- Carries a key's quarter turn from the front of a tool cabinet to a lock bar at its rear, and lifts the bar by 12 mm. To lock, the key turns anticlockwise, seen from the front, and the bar comes down.
- Datum: the lock's axis, horizontal; distances run rearwards from the cross-holes of the drive fork.
- Drive fork: two legs, 22 mm over their outer faces, with 6.4 mm cross-holes through the axis. Its legs end 8 mm behind the holes.
- Bearings on the axis: 6.4 mm holes at 146 and 316 mm.
- Lock bar: a level slot, 6.4 mm high, in a 1.5 mm web at 370 mm. It needs up to 10 N. When raised it must stay up by itself.
- The back wall is at 392 mm. The worktop is 24 mm above the axis, with a stiffener 12 mm above it from 282 to 320 mm. Drawers pass 40 mm below.
- 1,500 a year.

A bent wire does this in one piece: 6 mm S235 steel, made on a wire bender and zinc-plated. Every bend has the same 9 mm radius, with straights between them for the machine to grip.

The front leg passes through both legs of the fork, so the rod turns with the key and cannot move lengthwise. As that leg crosses the axis, the rod has to go round the fork and return to the axis. The loop is 22 mm out, so its bend begins 2 mm clear of the fork. It swings down on locking, because upwards its 25 mm reach would hit the worktop.

The crank is offset by 12 mm for the lift and begins behind the stiffener, where there is height for it. Its plane is square to the loop's. With the bar raised it stands upright at dead centre, so the bar's weight cannot turn it back. From the rear bearing to the bar is 53 mm; 10 N there gives 25 MPa. The end stops about 11 mm short of the back wall.

The part in FreeCAD (millimetres):

```python
"""Lock rod, drawn with the bar raised.

The lock's axis is the line x = z = 0. y runs rearwards from the middle of the cabinet's depth,
so the cross-holes of the drive fork are at y = -181.
"""

from math import cos, radians, tan

import FreeCAD as App
import Part
from FreeCAD import Vector

SHEET = 0.91
HEAVY = 2.66
DEPTH = 430
FACE_Y = DEPTH / 2
BACK_T = HEAVY
BACK_Y = FACE_Y - SHEET - BACK_T
LOCK_L = 20
STOP_WASHER_T = 1
FORK_W = 22
FORK_REACH = 13
ROD_D = 6
ROD_R = 9
ROD_CHAMFER = 0.5
ROD_LOOP = 22
CRANK = 12
CRANK_PIN = 24
BAR_D = 22
BAR_PLAY = 0.8
FORK_Y, BAR_Y = LOCK_L + STOP_WASHER_T - FACE_Y, BACK_Y - BAR_PLAY - BAR_D


def rod_route():
    """The corners of the lock rod: the leg through the fork, the loop, the shaft and the crank."""
    leg, pin = FORK_Y + FORK_REACH, BAR_Y - CRANK_PIN / 2
    loop = leg + 3 * ROD_R
    return [(FORK_W / 2 + ROD_D, leg, 0), (-ROD_LOOP, leg, 0), (-ROD_LOOP, loop, 0), (0, loop + ROD_LOOP, 0),
            (0, pin - CRANK / tan(radians(30)), 0), (0, pin, CRANK), (0, pin + CRANK_PIN, CRANK)]


def rod_path():
    """The centre line of the lock rod, its corners bent to ROD_R."""
    corners = [Vector(*p) for p in rod_route()]
    edges, start = [], corners[0]
    for before, corner, after in zip(corners, corners[1:], corners[2:]):
        into, out = (corner - before).normalize(), (after - corner).normalize()
        half = into.getAngle(out) / 2
        setback = ROD_R * tan(half)
        bend, end = corner - into * setback, corner + out * setback
        middle = corner + (out - into).normalize() * (ROD_R / cos(half) - ROD_R)
        edges += [Part.LineSegment(start, bend).toShape(), Part.Arc(bend, middle, end).toShape()]
        start = end
    edges.append(Part.LineSegment(start, corners[-1]).toShape())
    return Part.Wire(edges)


profile = Part.Wire(Part.makeCircle(ROD_D / 2, Vector(*rod_route()[0]), Vector(1, 0, 0)))
rod = rod_path().makePipeShell([profile], True, False)
end_edges = [edge for face in rod.Faces if isinstance(face.Surface, Part.Plane) for edge in face.Edges]
result = rod.makeChamfer(ROD_CHAMFER, end_edges)
Part.show(result)
```
